The forearm carries the wrist of a 6 kg welding robot and houses the wrist's two motors. Zero is its joint face on the roll hub; distances run forward.

- Hub: 116 diameter, 15 long behind the joint; eight M5 threads on a 106 circle, in pairs 8 degrees either side of each axis; a 4 mm dowel at 45 degrees.
- Bend axis: at 358, crosswise. A flange on each side, 71 across with a 58 spigot and eight M3 on a 64 circle, seats 46 from the middle.
- Wrist body: 73 wide; with its tool flange it sweeps a 95 radius.
- Motors: 40 square, 94 long, crosswise, 132 and 174 behind the bend axis, one facing each way. Each hangs on a 4 mm plate on the head's side, held by two M4 screws 33 above and below the motor's axis.
- Covers: one on each side of the head, with six M3 screws each, at 167, 272 and 378, and there 37, 39 and 36 above and below the middle.
- Two 7 mm leads come through the hub's centre to the motors. They are tied to an anchor under the head's top, at 176, which an M4 screw holds from outside.

Worst load: 6 kg centred 200 beyond the bend axis, plus a 4 kg wrist. Spatter and dust. Low weight matters. 400 a year.

Low weight and a hollow shape point to A356 in a sand mould. One core forms both the tube and the motor room, and T6 treatment gives the small M3 threads a firmer hold.

The tube is 87 mm outside and 70 inside. From load and wrist its root carries about 9.81 x (6 x 0.54 + 4 x 0.38) = 47 N m, or 47,000 / 37,500 = 1.3 MPa, so casting and stiffness set the wall.

The front is a fork. Its slot is 75 mm wide, 1 mm clear of the wrist on each side, and ends 102 mm behind the bend axis, outside the 95 mm sweep. The cheeks are 10.5 mm thick at mid-height, and each flange sinks 2 mm into its seat.

The head is 96 mm wide, just enough for the 94 mm motors, which enter through a window on each side. The collar's screws sit in pairs where a straight driver passes the head.

CAD program (CadQuery, mm):

```python
"""Forearm. The origin lies on the tube's axis, 282 behind the joint face on the hub; forward is -x, and z is up."""

import math
import cadquery as cq

FOREARM_LENGTH = 640
STOCK = 3
DRAFT = 1.2
LEAD_IN = 0.5
PITCH = {3: 0.5, 4: 0.7}
CLEAR = {4: 4.5, 5: 5.5}
CORE = {3: 2.5, 4: 3.3}
DRILL_POINT = 0.3  # of the diameter, at 118 degrees
DOWEL, DOWEL_LENGTH = 4, 12
GAUGE_HOLE = (4, 3)
BEND_RIM, BEND_CIRCLE, BEND_SCREWS, BEND_FRONT = 71, 64, 8, 58
BEND_BELT_CENTRES = 132
TWIST_BELT_CENTRES = 174
COLLAR, COLLAR_BACK, COLLAR_FRONT, COLLAR_CIRCLE, HUB, HUB_FRONT = 126, -267, -297, 106, 116, -282
TUBE = 87
TUBE_BORE = 70
HEAD_BACK, HEAD_RADIUS, HEAD_SIDE, SLOT_END, SLOT, SLOT_EDGE = -436, 46, 48, -538, 75, 1
MOTOR_ROOM, MOTOR_WINDOW, TIE_ANCHOR = (-531, -443), 56, -458
LID_SCREWS = [(x, side * z) for x, z in ((-660, 36), (-554, 39), (-449, 37)) for side in (1, -1)]
BEND_SEAT = 46
MOTOR_PLATE_SCREWS = 33
X, Y, Z = (1, 0, 0), (0, 1, 0), (0, 0, 1)


def spot(x, y, z, axis=Z):
    """A plane whose z points along the axis."""
    return cq.Plane((x, y, z), Y if axis[0] else X, axis)


def polar(radius, angle):
    return radius * math.cos(math.radians(angle)), radius * math.sin(math.radians(angle))


def drafted(profile, height, edge=0):
    """A profile drawn out of the parting plane to both sides, with draft and rounded ends."""
    half = profile.extrude(height, taper=DRAFT)
    if edge:
        half = half.faces(">Z").edges().fillet(edge)
    return half.mirror("XY", union=True)


def pocket(x0, x1, width, radius, height, edge):
    """A drafted block with rounded corners."""
    profile = cq.Sketch().rect(x1 - x0, width).vertices().fillet(radius)
    return drafted(cq.Workplane("XY", origin=((x0 + x1) / 2, 0, 0)).placeSketch(profile), height, edge)


def barrel(diameter, start, end):
    """A cylinder along x, with draft on its ends."""
    block = drafted(cq.Workplane("XY", origin=((start + end) / 2, 0, 0)).rect(end - start, 2 * diameter), diameter)
    return block.intersect(cq.Workplane("YZ", origin=(start - 1, 0, 0)).circle(diameter / 2).extrude(end - start + 2))


def revolved(corners, place):
    """A body of revolution about the place's z, through corners (radius, z)."""
    body = cq.Workplane("XZ").polyline(corners).close().revolve(360, (0, 0), (0, 1))
    return cq.Workplane(obj=body.val().moved(place.location))


def seat(place, *steps):
    """Bores (diameter, depth) one behind the other, each with its lead-in."""
    corners, top = [(0, 0)], 0
    for diameter, depth in steps:
        corners += [(diameter / 2 + LEAD_IN, -top), (diameter / 2, -top - LEAD_IN), (diameter / 2, -depth)]
        top = depth
    return revolved([*corners, (0, -top)], place)


def holes(place, points, diameter, depth):
    return cq.Workplane(place).pushPoints(points).circle(diameter / 2).extrude(-depth)


def tap(place, points, m, depth):
    return holes(place, points, m, depth).union(holes(place, points, CORE[m], depth + 2 * PITCH[m]))


def zero_mark(x, y, z):
    """At an axis's zero, a gauge with two pins drops into this hole and its mate on the next link."""
    diameter, depth = GAUGE_HOLE[0], GAUGE_HOLE[1] + 0.5
    point = [(0, 0), (diameter / 2, 0), (diameter / 2, -depth), (0, -depth - DRILL_POINT * diameter)]
    return revolved(point, spot(x, y, z + 0.5))


def forearm_body():
    side, tip, back = HEAD_SIDE + STOCK, -FOREARM_LENGTH - HEAD_RADIUS - 6, COLLAR_BACK + STOCK
    fork = (
        cq.Workplane("XY")
        .moveTo(tip, -side)
        .lineTo(HEAD_BACK - 3, -side)
        .tangentArcPoint((3, 3))
        .lineTo(HEAD_BACK, side - 3)
        .tangentArcPoint((-3, 3))
        .lineTo(tip, side)
        .lineTo(tip, SLOT / 2)
        .lineTo(SLOT_END - 6, SLOT / 2)
        .tangentArcPoint((6, -6))
        .lineTo(SLOT_END, -SLOT / 2 + 6)
        .tangentArcPoint((-6, -6))
        .lineTo(tip, -SLOT / 2)
        .close()
    )
    head = (
        cq.Workplane("XZ", origin=(0, 100, 0))
        .moveTo(-FOREARM_LENGTH, -HEAD_RADIUS)
        .lineTo(HEAD_BACK + 1 - 12, -HEAD_RADIUS)
        .tangentArcPoint((12, 12))
        .lineTo(HEAD_BACK + 1, HEAD_RADIUS - 12)
        .tangentArcPoint((-12, 12))
        .lineTo(-FOREARM_LENGTH, HEAD_RADIUS)
        .tangentArcPoint((-HEAD_RADIUS, -HEAD_RADIUS))
        .tangentArcPoint((HEAD_RADIUS, -HEAD_RADIUS))
        .close()
        .extrude(200)
    )

    def on_slot_edge(edge):
        at = edge.positionAt(0.5)
        return at.x < SLOT_END + 2 and abs(at.y) < HEAD_SIDE and abs(at.z) > 0.6 * HEAD_RADIUS

    return (
        drafted(fork, HEAD_RADIUS + 2)
        .intersect(head)
        .edges()
        .filter(on_slot_edge)
        .fillet(SLOT_EDGE)
        .union(barrel(TUBE, HEAD_BACK - 8, COLLAR_FRONT))
        .union(barrel(COLLAR, COLLAR_FRONT - STOCK - 0.5, back + 1.5))
    )


def forearm_room():
    start, end = MOTOR_ROOM[1] - 6, COLLAR_BACK + 45
    return (
        cq.Workplane("YZ", origin=(start, 0, 0))
        .circle(TUBE_BORE / 2)
        .extrude(end - start)
        .union(pocket(*MOTOR_ROOM, 72, 6, HEAD_RADIUS - 6, edge=5))
        .union(pocket(MOTOR_ROOM[0] + 0.5, MOTOR_ROOM[1] - 0.5, 156, 4, MOTOR_WINDOW / 2, edge=3))
    )


def cheek_cuts(belt_centres):
    """The machining of the wrist head's near side."""
    out = (0, -1, 0)
    joint = spot(0, -HEAD_SIDE, 0, out)
    flange = spot(-FOREARM_LENGTH, -BEND_SEAT, 0, out)
    unit_holes = [polar(BEND_CIRCLE / 2, (k + 0.5) * 360 / BEND_SCREWS) for k in range(BEND_SCREWS)]
    plate_holes = [(belt_centres - FOREARM_LENGTH, side * MOTOR_PLATE_SCREWS) for side in (1, -1)]
    return [
        # joint face of the cover
        cq.Workplane(spot(-562, -HEAD_SIDE, 0, out)).rect(260, 100).extrude(STOCK + 2),
        # cheek
        seat(spot(-FOREARM_LENGTH, -HEAD_SIDE, 0, out), (BEND_RIM + 0.6, HEAD_SIDE - BEND_SEAT), (BEND_FRONT, 12)),
        # flange in the cheek
        holes(flange, unit_holes, 3, BEND_SEAT - SLOT / 2),
        # cover
        tap(joint, LID_SCREWS, 3, 6),
        # motor plate
        tap(joint, plate_holes, 4, 8),
    ]


def make_forearm():
    forearm = forearm_body().cut(forearm_room())

    # the near and the far side of the wrist head are alike
    for turn, belt_centres in ((0, BEND_BELT_CENTRES), (180, TWIST_BELT_CENTRES)):
        for tool in cheek_cuts(belt_centres):
            forearm = forearm.cut(tool.rotate((0, 0, 0), X, turn))

    # back of the collar, and pilot of the hub
    back = spot(COLLAR_BACK, 0, 0, X)
    forearm = forearm.cut(cq.Workplane(back).rect(COLLAR + 6, COLLAR + 6).extrude(STOCK + 3))
    forearm = forearm.cut(seat(back, (HUB, COLLAR_BACK - HUB_FRONT)))

    # front of the collar
    front = cq.Workplane(spot(COLLAR_FRONT, 0, 0, X))
    forearm = forearm.cut(front.circle(COLLAR / 2 + 2).circle((TUBE + 5) / 2).extrude(-(STOCK + 1)))

    # collar screws, in pairs, where a straight driver passes the wrist head
    collar_holes = [polar(COLLAR_CIRCLE / 2, 90 * k + start) for start in (-8, 8) for k in range(4)]
    forearm = forearm.cut(holes(spot(HUB_FRONT, 0, 0, X), collar_holes, CLEAR[5], HUB_FRONT - COLLAR_FRONT))

    # dowel
    depth, pilot = DOWEL_LENGTH / 2 + 1, DOWEL - 0.2
    reamed = [
        (0, 0),
        (DOWEL / 2, 0),
        (DOWEL / 2, -depth),
        (pilot / 2, -depth),
        (pilot / 2, -depth - 1),
        (0, -depth - 1 - DRILL_POINT * pilot),
    ]
    forearm = forearm.cut(revolved(reamed, spot(HUB_FRONT, *polar(COLLAR_CIRCLE / 2, -45), X)))

    # tie anchor
    forearm = forearm.cut(holes(spot(TIE_ANCHOR, 0, HEAD_RADIUS), [(0, 0)], CLEAR[4], 6))

    forearm = forearm.cut(zero_mark(COLLAR_FRONT + 7, 0, COLLAR / 2))
    return forearm.cut(zero_mark(-FOREARM_LENGTH, -(SLOT / 2 + HEAD_SIDE) / 2, HEAD_RADIUS))


result = make_forearm()
```
